The nozzle of a water monitor pitches on a fixed stainless spindle. It needs a bearing at each end of its head, just outside an O-ring.

- Spindle: 84.92 mm in diameter. At the end with the deeper seat it tapers down to 82.5 mm, to let the O-rings pass, and so does not touch the outer 3.1 mm of the bearing.
- Seat in the aluminium head: 91 mm bore. Behind the bearing 4.8 mm must stay free for the O-ring.
- The seat is 16.8 mm deep at one end. At the other it is 14.8 mm deep, and there the bearing stands 2 mm proud to centre a drive sector with a 91.2 mm recess.
- Radial load: 3.6 kN of jet reaction, shared by both.
- The O-ring passes on up to 1.2 kN of water thrust; neighbouring parts hold the bearing in.
- Movement: 60° at 9° a second, in fresh or dirty water.
- 240 a year, one kind for both ends.

The movement is slow, the load light and water always near, so a plain bush of phosphor bronze fits: it runs on stainless steel without seizing and does not rust. The jet presses on it with 1,800 N / (85 × 12 mm) = 1.8 MPa. Where the spindle tapers, only 8.9 mm of the length bears, and it is 1,800 N / (85 × 8.9 mm) = 2.4 MPa. Both are little for bronze.

The length of 12 mm is what the seat leaves once the O-ring has its 4.8 mm. It also suits the other end, where 2 mm stand out, so one part serves both.

The outside is 91.06 mm, a press of 0.06 mm in the head. The bore is 85.04 mm, 0.12 mm over the spindle; pressing in closes at most about half of that, and the bush still turns freely.

Inside and outside are turned in one chucking from thick tube, which keeps the 3 mm wall even. Chamfers of 0.3 mm let it start straight in the seat.

The part in CadQuery (millimetres):

```python
"""Head bush."""

import cadquery as cq

SWIVEL_D = 85
HEAD_BUSH = 91
HEAD_BUSH_L = 12

d = HEAD_BUSH + 0.06
bore = SWIVEL_D + 0.04
length = HEAD_BUSH_L
edge = 0.3

sleeve = (
    cq.Workplane("XY")
    .circle(d / 2)
    .circle(bore / 2)
    .extrude(length)
    .edges("%CIRCLE")
    .chamfer(edge)
)

result = sleeve
```
